A quarter-turn latch holds a drone's battery cover down on a foam seal. Design the piece that its cam catches under the rim of the hatch.

Datum: hatch centre, z = 0 on the rim's underside, x outward through the latch.
- The rim's underside is flat from radius 257 to 286. Inward of that it turns up into a lip with an inner radius of about 251.
- The latch's axis leans outward by 18.5°. The cam's upper face, when shut, is square to that axis and crosses it at x = 213.5, z = 3.
- The cam is 18 wide with a round end, reaches 44 from its axis, and swings in from the side through 90°.
- The cover may sit a few millimetres high before the seal is squeezed, and the cam must pull it down.
- The rim is ABS. Outdoors, -10 to 50 °C.
- 60 a year.

The cam's face is tilted and the rim is flat, so the keeper is a wedge: about 6 mm deep at its inner end and 20 mm at its outer end. ASA stands the weather and bonds to the ABS rim. Printing on the bonded face leaves every sloping face upward, with no support.

The cam's tip only reaches x = 255, so the block starts at x = 247, a little inside the opening, and ends at 282, still on the flat. It is 44 mm wide.

A flat 11 mm wide lies square to the latch's axis, for the shut cam. From it a 14° ramp falls away on each side, giving about 4 mm of pull-down as the cam swings in from either side. A 28° bevel on the inner edge leads the cam's tip under the block.

The model, in FreeCAD:

```python
"""Latch keeper."""

import math
import FreeCAD as App
import Part
from FreeCAD import Vector


def sin(angle):
    return math.sin(math.radians(angle))


def cos(angle):
    return math.cos(math.radians(angle))


def pos(x, y, z):
    return App.Placement(Vector(x, y, z), App.Rotation())


def rot(axis, angle):
    return App.Placement(Vector(0, 0, 0), App.Rotation(axis, angle))


X, Y, Z = Vector(1, 0, 0), Vector(0, 1, 0), Vector(0, 0, 1)

SEAM_Z = 777
SKIN = 2.1
DOME_ARCS = [(60, 52), (300, 13), (900, 7.5)]  # radius and turn of each arc, from the seam inward
COVER_R = 277
COVER_EDGE = 20
COVER_SLOPES = (55, 22.5)
COVER_GAP = 3.4
SEAT_Z = SEAM_Z + sum(r * (sin(a + t) - sin(a)) for (r, t), a in zip(DOME_ARCS, (0, DOME_ARCS[0][1], DOME_ARCS[0][1] + DOME_ARCS[1][1])))
COVER_Z = SEAT_Z + COVER_GAP
CROWN_R = (COVER_R - COVER_EDGE * (sin(COVER_SLOPES[0]) - sin(COVER_SLOPES[1]))) / sin(COVER_SLOPES[1])
CROWN_Z = COVER_Z - COVER_EDGE * cos(COVER_SLOPES[0]) + (COVER_EDGE - CROWN_R) * cos(COVER_SLOPES[1])  # centre of the cover's sphere
LATCH_TILT = 18.5
LATCH_DROP = 28
KEEPER = (-282, -247, 44)
LATCH = pos(0, 0, CROWN_Z) * rot(Z, 180) * rot(Y, LATCH_TILT) * pos(0, 0, CROWN_R)  # z out of the cover, x toward its rim
KEEPER_Z, KEEPER_RAMP, KEEPER_BEVEL = SEAT_Z - SKIN, 14, (39, 28)


def make_latch_keeper():
    """Bonded under the rim; its lower face lies square to the latch. Here the latch is on the -x side, so the brief's x = 247 to 282 is -247 to -282."""
    x0, x1, width = KEEPER
    keeper = Part.makeBox(x1 - x0, width, 30, Vector(x0, -width / 2, -30))
    waste = Part.makeBox(200, 200, 100, Vector(-100, -100, -100))  # all that lies below a cutting plane
    seat = pos(0, 0, -KEEPER_Z) * LATCH * pos(0, 0, -LATCH_DROP)
    for j in (0, 1, -1):  # the seat, then a ramp on each side and one in front that draw the cover down
        plane = seat * pos(0, j * width / 8, 0) * rot(X, j * KEEPER_RAMP)
        keeper = keeper.cut(waste.transformed(plane.toMatrix()))
    plane = seat * pos(KEEPER_BEVEL[0], 0, 0) * rot(Y, KEEPER_BEVEL[1])
    return keeper.cut(waste.transformed(plane.toMatrix()))


result = make_latch_keeper()
Part.show(result)
```
